- Passes a finger's press from the roof of a small drone down to a switch on its circuit board.
- Datum: the button's own upright axis, heights above the floor in mm.
- Cover: outer surface at 62.9, hole Ø10.0 with a collar that ends at 60.6.
- Frame below: a cup of Ø12.6 with its floor at 58.7 and a central hole of Ø7.7.
- Switch: plunger Ø3.5, top at 51.0, travel 0.25, 1.6 N; its spring lifts the button.
- The button must not fall out either way, and no stack of tolerances may hold the switch down.
- To be recognised by touch and sight as the power button.
- Outdoor use; 100,000 a year.

The switch lies 12 mm below the roof, so the button is a cap with a long stem, in one ABS moulding.

The cap is 9.7 mm across, 0.15 mm clear of its hole all round, and stands 0.2 mm above the cover at 63.1. It is hollow, with 1.0 mm walls and a 1.3 mm top, to avoid a thick lump that would sink as it cools.

A flange of 11.7 mm keeps it captive. With the stem on the plunger, the flange is 0.4 mm below the collar, so tolerances cannot press the switch. It is 0.5 mm above the cup's floor, twice the switch's travel, so the switch always closes first.

The stem is a cross of two ribs, 4 × 1.2 mm at the root. It passes the 7.7 mm hole freely, covers the plunger and keeps the plastic thin.

A ring and a short bar, 0.25 mm deep, make the power sign.

The part in FreeCAD (millimetres):

```python
"""Power button."""

import math
import FreeCAD as App
import Part
from FreeCAD import Vector

WALL = 1.0
DRAFT = 1.0
DEEP_DRAFT = 0.6  # on deep walls, posts and bores
BUTTON_D = 9.7
BUTTON_TOP = 63.1
BUTTON_COLLAR_Z = 60.6
BUTTON_FLOAT = 0.4  # under the collar, so that no tolerance holds the switch down
MAIN_Z = 45
BOARD_T = 1
SWITCH_H = 5


def lean(depth, draft=DRAFT):
    return abs(depth) * math.tan(math.radians(draft))


def rect(x0, x1, y0, y1, z):
    return Part.makePolygon([Vector(x0, y0, z), Vector(x1, y0, z), Vector(x1, y1, z), Vector(x0, y1, z), Vector(x0, y0, z)])


def drafted(x0, x1, y0, y1, start, end, draft=DRAFT):
    """A rectangle extruded from start to end along z, narrowing on its way."""
    d = lean(end - start, draft)
    return Part.makeLoft([rect(x0, x1, y0, y1, start), rect(x0 + d, x1 - d, y0 + d, y1 - d, end)], True, True)


def tapered(d, start, end, draft=DEEP_DRAFT):
    """A post or hole of diameter d at start, narrowing toward end."""
    h = end - start
    return Part.makeCone(d / 2, d / 2 - lean(h, draft), h, Vector(0, 0, start))


shoulder = BUTTON_COLLAR_Z - BUTTON_FLOAT
flange, tip = shoulder - WALL, MAIN_Z + BOARD_T + SWITCH_H

part = tapered(BUTTON_D, shoulder, BUTTON_TOP, DRAFT)
part = part.makeFillet(0.4, [e for e in part.Edges if abs(e.CenterOfMass.z - BUTTON_TOP) < 1e-4])
part = part.fuse(Part.makeCylinder(BUTTON_D / 2 + 1, shoulder - flange, Vector(0, 0, flange)))
part = part.cut(tapered(BUTTON_D - 2 * WALL, flange, BUTTON_TOP - 1.3, DRAFT))

# ribbed stem
rib = drafted(-2, 2, -0.6, 0.6, BUTTON_TOP - 1, tip, DEEP_DRAFT)
stem = rib.fuse(rib.rotated(Vector(0, 0, 0), Vector(0, 0, 1), 90))
part = part.fuse(stem).removeSplitter()

part = part.cut(Part.makeTorus(3.65, 0.4, Vector(0, 0, BUTTON_TOP + 0.15)))
part = part.cut(drafted(-0.3, 0.3, -0.3, 2.6, BUTTON_TOP, BUTTON_TOP - 0.25, 10))

result = part.removeSplitter()
Part.show(result)
```
